The blade spindle of our wafer dicing saw turns at up to 40,000 rpm in two identical air bushes. Please design the bush; we need 240 a year.

The hardened journals measure 31.97 mm and should float on 0.015 mm of air. The two bores must line up within that film. Each bush sits in a 42 mm bore of the water-cooled housing, against a shoulder with a 40 mm bore, and has 94 mm of length.

Measured from the shoulder, clean air at 0.5 MPa arrives from above through 4 mm holes at 8, 36, 56 and 84 mm. Spent air leaves below through a 3 mm hole at 46 mm, and at both ends.

The front bush carries most. The blade's 25 N (0.7 N m / 0.0278 m) acts 272 mm ahead of the rear bush's middle, and the middles are 186 mm apart. With half of an estimated 1.8 kg rotor, that makes 25 x 272 / 186 + 9 = 46 N.

The load is small: 46 N on 32 x 88 mm is 0.016 MPa, against a supply of 0.5 MPa. Heat matters more. At 67 m/s the film's drag makes about 80 Pa x 0.0088 m² x 67 m/s = 47 W.

I turn the bush from cast bronze tube, which suits a hardened shaft if the two ever touch, and hone the bore to 32 mm. Its 92 mm hold two journals of 44 mm with a 4 mm vent between them, so air escapes at both ends of each. Every journal has two rows of eight 0.4 mm orifices, 8 mm from its ends.

Grooves round the outside, 4 mm wide and 1.5 mm deep, meet the housing's holes, so the bush may sit at any angle. The lands between them, up to 24 mm wide, lead the heat to the housing.

The outside is 41.98 mm, which leaves 0.01 mm all round for adhesive. Both bushes cure on one mandrel, and that lines up their bores. A slight taper at one end leads the bush in.

The model, in OpenSCAD:

```openscad
// Air bush. Two journals, with a vent between them. Air from the grooves round it enters each gap through two rows of orifices; the lands lead the heat to the housing.
// The origin is the middle of the bush. Its tapered end, at y = -46, stands on the housing's shoulder.

$fn = 96;
eps = 0.01;

JOURNAL_D = 32;
BUSH_D = 42;

BUSH_L = 92;
BUSH_VENT = 4;
BUSH_PLAY = 0.02;
GALLERY_D = 4;
ORIFICE_D = 0.4;
JOURNAL_TURNS = [0:45:315];
ORIFICE_LAND = 8;
ORIFICE_ROWS = [
    -BUSH_L / 2 + ORIFICE_LAND,
    -BUSH_VENT / 2 - ORIFICE_LAND,
    BUSH_VENT / 2 + ORIFICE_LAND,
    BUSH_L / 2 - ORIFICE_LAND
];

r = (BUSH_D - BUSH_PLAY) / 2;
end = BUSH_L / 2;

// Half section: (radius, height along the bush).
module section() {
    difference() {
        polygon([
            [JOURNAL_D / 2, end],
            [r, end],
            [r, 1 - end],
            [r - 0.2, -end],
            [JOURNAL_D / 2, -end]
        ]);

        // Grooves for the air, and for the vent
        for (y = concat([0], ORIFICE_ROWS))
            translate([r - 1.5, y - GALLERY_D / 2])
                square([1.5 + eps, GALLERY_D]);

        // Vent between the journals
        translate([JOURNAL_D / 2 - eps, -BUSH_VENT / 2])
            square([1 + eps, BUSH_VENT]);
    }
}

// A ring of radial holes from the bore to the groove at height y.
module drillings(d, y) {
    start = JOURNAL_D / 2 - 1;
    for (a = JOURNAL_TURNS)
        rotate([0, 0, a])
            translate([start, 0, y])
                rotate([0, 90, 0])
                    cylinder(d = d, h = r - start);
}

// The bush lies along Y.
rotate([-90, 0, 0])
    difference() {
        rotate_extrude() section();
        drillings(2, 0, $fn = 48);
        for (row = ORIFICE_ROWS)
            drillings(ORIFICE_D, row, $fn = 24);
    }
```
